This upright carries the front left corner of a sheet take-off machine of up to 250 kg, from 80 to 850 mm above a shop floor; 200 are needed a year. Measured up from its lower end, a foot plate with an M8 screw on the post's axis, and with its levelling foot 47 mm to the right of that axis, meets it at 0 and a 40 mm wide side rail lies on it at 770 mm, 40 mm rails butt on its rear face at 20 and 725 mm and on its right face at 20 mm, and a drive strut's M6 screws meet the middle of its left face at 624.5 and 689.5 mm. A 6 kg door, 506 mm wide, hangs on the front face by hinge holes 9.5 mm right of the middle, at 117.5, 156.5, 653.5 and 692.5 mm, and on an uneven floor two posts may bear the whole machine, 1230 N each.

Rails, strut and brackets meet this post on three sides, so I saw it from 40 x 40 T-slot profile, 770 mm long. Slot nuts then take those screws at any height, and no face needs milling. Strength doesn't decide the section: 1230 N on about 800 mm² is 1.5 MPa. The foot stands 47 mm off the axis, and if the post alone took that bending, 1230 x 47 / 6100 mm³ would add 9.5 MPa. That makes 11 MPa, and 6063-T6 aluminium yields at about 170.

The profile's 6.8 mm core is already the tapping size for M8. It is threaded 25 mm deep at the lower end for the foot plate's screw.

The hinges can't use the front slot, because their holes lie 9.5 mm off its middle. There I tap four M5 holes, 6.5 mm deep, into the metal beside the slot. The first 4.5 mm is full thread; below that the slot's undercut opens one side. That is enough: with the door open, its weight pulls the upper hinge forward with 6 x 9.81 x 253 / 536 = 28 N, shared by two screws.

CAD program (build123d, mm):

```python
"""Left post. The origin lies on its axis at mid-length, 385 above its lower end; z points up, x to the right, and the front face is at -y."""

import math
from build123d import *

PITCH = {3: 0.5, 4: 0.7, 5: 0.8, 6: 1, 8: 1.25, 10: 1.5, 12: 1.75}
TAP_ROOM = 3  # pitches that a blind hole is drilled deeper than its thread
GRID, SMALL_GRID = 40, 20
SLOT = {GRID: dict(mouth=8.2, lip=4.5, wide=20, wall=7.75, floor=12.25, core=6.8, corner=2),
        SMALL_GRID: dict(mouth=5, lip=1.8, wide=11.5, wall=3, floor=6.35, core=4.3, corner=1.5)}
CORNER_VOID, CORNER_VOID_IN, MIDDLE_VOID = 4.5, 4.75, (33, 12)
CORE_TAP = 25
HINGE_TAP = 6.5
FRAME_W = 1100
BASE_Z, DECK_Z = 80, 850
POST_L = DECK_Z - BASE_Z
MID_Z = (BASE_Z + DECK_Z) / 2
FACE_X = FRAME_W / 2
POST_X = FACE_X - GRID / 2
DOOR_Z = (BASE_Z + GRID + DECK_Z) / 2
HINGE_X, HINGE_SPAN = 507, 536
HINGE_HOLE_X, HINGE_HOLE_Z = 13.5, 19.5
HINGE_ZS = (DOOR_Z - HINGE_SPAN / 2, DOOR_Z + HINGE_SPAN / 2)
HINGE_SCREW_ZS = [z + k * HINGE_HOLE_Z for z in HINGE_ZS for k in (-1, 1)]
X, Y, Z = Vector(1, 0, 0), Vector(0, 1, 0), Vector(0, 0, 1)
BOTH = (-1, 1)  # front and rear, or left and right
STANDING = (Align.CENTER, Align.CENTER, Align.MIN)


def facing(point, z_dir=Z, x_dir=None):
    """A place at point, with the piece's z along z_dir and its x along x_dir."""
    z_dir = Vector(z_dir)
    if x_dir is None:
        x_dir = Y if abs(z_dir.X) > 0.9 else X
    return Location(Plane(origin=point, x_dir=x_dir, z_dir=z_dir))


def drill(points, way, d, depth):
    """Holes in the piece being built, from points along way."""
    with Locations(*[facing(p, way) for p in points]):
        Cylinder(d / 2, depth, align=STANDING, mode=Mode.SUBTRACT)


def tap(points, way, d, depth, point=118):
    """Blind threads; the tap drill runs on below them, and ends in its point."""
    core, deep = round(d - PITCH[d], 1), depth + TAP_ROOM * PITCH[d]
    with Locations(*[facing(p, way) for p in points]):
        add(turned((0, 0), (d, 0), (d, depth), (core, depth), (core, deep), (0, deep + core / 2 / math.tan(math.radians(point / 2)))), mode=Mode.SUBTRACT)


def turned(*outline):
    """A solid of revolution about z, from (diameter, z) corners."""
    with BuildPart() as part:
        with BuildSketch(Plane.XZ):
            with BuildLine():
                Polyline(*[(d / 2, z) for d, z in outline], close=True)
            make_face()
        revolve(axis=Axis.Z)
    return part.part


def profile(length, cells=1, grid=GRID):
    """T-slot extrusion along z, centred on the origin, cells wide along y."""
    s = SLOT[grid]
    half = [(0, s["mouth"] / 2), (-s["lip"], s["mouth"] / 2), (-s["lip"], s["wide"] / 2), (-s["wall"], s["wide"] / 2), (-s["floor"], s["wide"] / 2 - s["floor"] + s["wall"])]
    cores = [(0, (k - (cells - 1) / 2) * grid) for k in range(cells)]
    mouths = [Location((k * grid / 2, y), 90 - 90 * k) for _, y in cores for k in BOTH] + [Location((0, k * cells * grid / 2), 90 * k) for k in BOTH]
    with BuildPart() as part:
        with BuildSketch():
            RectangleRounded(grid, cells * grid, s["corner"])
            with Locations(*mouths):
                Polygon(*half, *[(u, -v) for u, v in reversed(half)], align=None, mode=Mode.SUBTRACT)
            with Locations(*cores):
                Circle(s["core"] / 2, mode=Mode.SUBTRACT)
            if grid == GRID:
                with GridLocations(grid - 2 * CORNER_VOID_IN, cells * grid - 2 * CORNER_VOID_IN, 2, 2):
                    RectangleRounded(CORNER_VOID, CORNER_VOID, 1, mode=Mode.SUBTRACT)
            if cells == 2:
                RectangleRounded(*MIDDLE_VOID, 2, mode=Mode.SUBTRACT)
        extrude(amount=length / 2, both=True)
    return part.part


def make_rear_post():
    with BuildPart() as post:
        add(profile(POST_L))
        drill([(0, 0, -POST_L / 2)], Z, 8, CORE_TAP)
    return post.part


with BuildPart() as post:
    add(make_rear_post())
    tap([(POST_X - HINGE_X - HINGE_HOLE_X, -GRID / 2, z - MID_Z) for z in HINGE_SCREW_ZS], Y, 5, HINGE_TAP)  # M5 for the hinges

result = post.part
```
